- The upright pin of a lift-off hinge. Two of them carry the 10 kg outer door of an incubator, 660 mm apart.
- Datum: top face of the fixed leaf. This leaf is aluminium, 40 mm high, with a 6.0 mm bore, and the pin must stay in it.
- The door's leaf, also 40 mm high with a 6.0 mm bore, starts 2 mm higher and turns freely through 180°.
- An acetal washer, 6.1 x 10 x 0.8 mm, lies directly under the door's leaf.
- Worst load, with someone leaning on the open door: 200 N down on one pin and 150 N sideways.
- The door is lifted off by hand, by no more than 26 mm.
- Ethanol splashes. 6,000 a year.

One end must hold and the other must turn, in bores of the same size. The lower 20 mm is therefore 6.03 mm across and presses into the fixed leaf. The upper part is 5.92 mm, which leaves 0.08 mm for the door's leaf.

Between them a 10 mm collar, 1.2 mm thick, stops the pin at the right depth. With the 0.8 mm washer it fills the 2 mm between the leaves and carries the door's weight.

The sideways 150 N acts about 10.3 mm above the collar. On 5.92 mm that bends the pin to 76 MPa, which 304 bears easily, and ethanol does not mark it.

The pin ends 23 mm above the leaf. It reaches 21 mm into the door's leaf, yet a 26 mm lift clears it. Both ends are tapered, one to start the press fit and the other to find the door's bore. All of it is round, so it is turned from 10 mm bar.

The model, in CadQuery:

```python
"""Hinge pin. Pressed into the cabinet's leaf, from its other end for a right-hand hinge; the door's leaf drops over it."""

import cadquery as cq

PIN_D = 6
COLLAR = 2

tight, free = PIN_D / 2 + 0.015, PIN_D / 2 - 0.04

# half section, as (radius, z)
result = (
    cq.Workplane("XZ")
    .polyline([
        (0, -20),
        (tight - 0.4, -20),
        (tight, -19),
        (tight, 0),
        (5, 0),
        (5, COLLAR - 0.8),
        (free, COLLAR - 0.8),
        (free, 21),
        (free - 0.8, 23),
        (0, 23),
    ])
    .close()
    .revolve(360, (0, 0, 0), (0, 1, 0))
)
```
